A quick-dump valve under each of a bench's three rinse tanks must come out downward for service, so the box that catches the water needs a bottom plate with a sealed port. Measured from the valve's axis, the box's 10 mm PVDF wall stands on the plate with its outside at x ±85 and y −85 to 192 mm, corners of radius 30. The box's outlet, a 57 mm hole in the wall at y = 192, has its middle 60 mm above the plate's lower face. From below comes a cap with a spigot of 129.7 mm, 20 mm long, which carries an O-ring 125 × 3 on a groove floor of 125.2 mm, centred 11 mm above the plate's lower face, and has four M6 screws, 30 mm long through 20 mm of cap, on a 175 mm circle at 45°; the valve's 124 mm door passes through with it. The valve's air cylinder pulls the cap down with 785 N, the water carries traces of hydrofluoric and hydrochloric acid, or under the first tank of ammonia and hydrogen peroxide, and 36 plates are needed a year.

The plate is PVDF, which resists the acids, and ammonia and peroxide in such traces, and welds to a PVDF box. It is routed from 20 mm plate with its lower face up, so that the bore, its lead-in and the screw holes are cut from one side. Its outline follows the box's outside, corners included.

The bore is 130 mm. It clears the door by 3 mm all round and squeezes the 3 mm ring into 2.4 mm, or 20 %. At the mouth a 20° cone, 4 mm long, opens it to 132.9 mm. The ring measures about 131 mm before it is squeezed, so it enters freely and is not cut by the edge.

At 20 mm the plate is as thick as the spigot is long, and the two end flush inside the box.

The plate does not drain dry. The outlet's lower edge lies 60 − 57 / 2 − 20 = 11.5 mm above it, so about 150 × 257 × 11.5 mm³ = 0.44 L stays in the box, and runs out round the cap as that is drawn. Before the screws are loosened, the tank must therefore be filled with clean water and dumped twice; each fill of about 19 L thins what is left more than forty-fold. Then the air is shut off and vented, or the cylinder would still drive the cap down with 785 N as the screws come loose; without air the tank's water valves stay shut too. Gloves and a face shield are still worn, and the leak tray under the tank catches the water.

The M6 holes are 13 mm deep and stop 7 mm short of the wet side, so they cannot leak. Each screw holds 785 / 4 = 196 N on 10 mm of thread, about 196 / (π × 6 × 10 × 0.5) = 2 MPa in shear.

The model, in build123d:

```python
"""Dump flange. The valve's axis is x = y = 0; z counts from the floor under the bench, and the plate's lower face lies at z = 420."""

import math
from collections import namedtuple
from build123d import *

UP = Vector(0, 0, 1)
CUT = Mode.SUBTRACT


def about(middle, size):
    return middle - size / 2, middle + size / 2


def onward(start, size):
    return start, start + size


def ends(span):
    """A single number is a width about the origin."""
    return tuple(sorted(span)) if isinstance(span, tuple) else about(0, span)


def polar(r, angle):
    return r * math.cos(math.radians(angle)), r * math.sin(math.radians(angle))


def circle_of(count, d, start=45):
    return [polar(d / 2, start + 360 * k / count) for k in range(count)]


def bolt_circle(count, d, z):
    return [(x, y, z) for x, y in circle_of(count, d)]


Strip = namedtuple("Strip", "corners t z bend")


def hoop(width, length):
    """The middle line of a closed frame, with its seam in the middle of the front."""
    x, y = width / 2, length / 2
    return [(0, -y), (x, -y), (x, y), (-x, y), (-x, -y), (0, -y)]


PLATE = 10
DECK_Z = (735, 750)
TANK, TANK_Z, WEIR, WEIR_Z = (260, 280), (570, 840), (360, 380), (DECK_Z[1] + PLATE, 865)  # the tank's inside, the weir's outside
UNDER_TANK = TANK_Z[0] - PLATE
WEIR_WALL = Strip(hoop(WEIR[0] - PLATE, WEIR[1] - PLATE), PLATE, WEIR_Z, 25)
TANK_WALL = WEIR_WALL._replace(corners=hoop(TANK[0] + PLATE, TANK[1] + PLATE), z=TANK_Z)
TANK_R = TANK_WALL.bend + PLATE / 2
DUMP_W = 170
DUMP_Y = (-85, 192)
DUMP_Z = (440, UNDER_TANK)
DUMP_BORE = 130
DUMP_CAP_T = 20
DUMP_SCREWS = 175
SEAL_LEAD_IN = (4, 20)


def prism(axis, corners, span, mode=Mode.ADD):
    """An outline in the two other coordinates, extruded over a span of the axis. A third number rounds its corner."""
    low, high = ends(span)
    plane = {"x": Plane.YZ.offset(low), "y": Plane.XZ.offset(-high), "z": Plane.XY.offset(low)}[axis]
    with BuildSketch(plane) as outline:
        Polygon(*[corner[:2] for corner in corners], align=None)
        for u, v, r in (corner for corner in corners if any(corner[2:])):
            fillet(outline.vertices().sort_by_distance((u, v, 0))[0], r)
    extrude(outline.sketch, amount=high - low, dir=plane.z_dir, mode=mode)


def block(x, y, z, r=0, axis="z", mode=Mode.ADD):
    """A block over three spans; r rounds the edges along the axis."""
    spans = {"x": ends(x), "y": ends(y), "z": ends(z)}
    along = spans.pop(axis)
    (u0, u1), (v0, v1) = spans.values()
    prism(axis, [(u0, v0, r), (u1, v0, r), (u1, v1, r), (u0, v1, r)], along, mode)


def rods(places, way, d, length, mode=Mode.ADD):
    places = places if isinstance(places, list) else [places]
    with Locations(*[Plane(place, z_dir=way).location for place in places]):
        Cylinder(d / 2, length, align=(Align.CENTER, Align.CENTER, Align.MIN), mode=mode)


def holes(places, way, d, depth):
    rods(places, way, d, depth, CUT)


def turned(profile, mode=Mode.ADD):
    """A profile of (radius, z), revolved about the z axis."""
    with BuildSketch(Plane.XZ) as half:
        Polygon(*profile, align=None)
    revolve(half.sketch, Axis.Z, mode=mode)


with BuildPart() as p:
    z = DUMP_Z[0] - DUMP_CAP_T
    r, (length, angle) = DUMP_BORE / 2, SEAL_LEAD_IN
    block(DUMP_W, DUMP_Y, onward(z, DUMP_CAP_T), TANK_R)
    turned([(0, z), (r + length * math.tan(math.radians(angle)), z), (r, z + length), (r, DUMP_Z[0]), (0, DUMP_Z[0])], CUT)
    holes(bolt_circle(4, DUMP_SCREWS, z), UP, 6, 13)

result = p.part
```
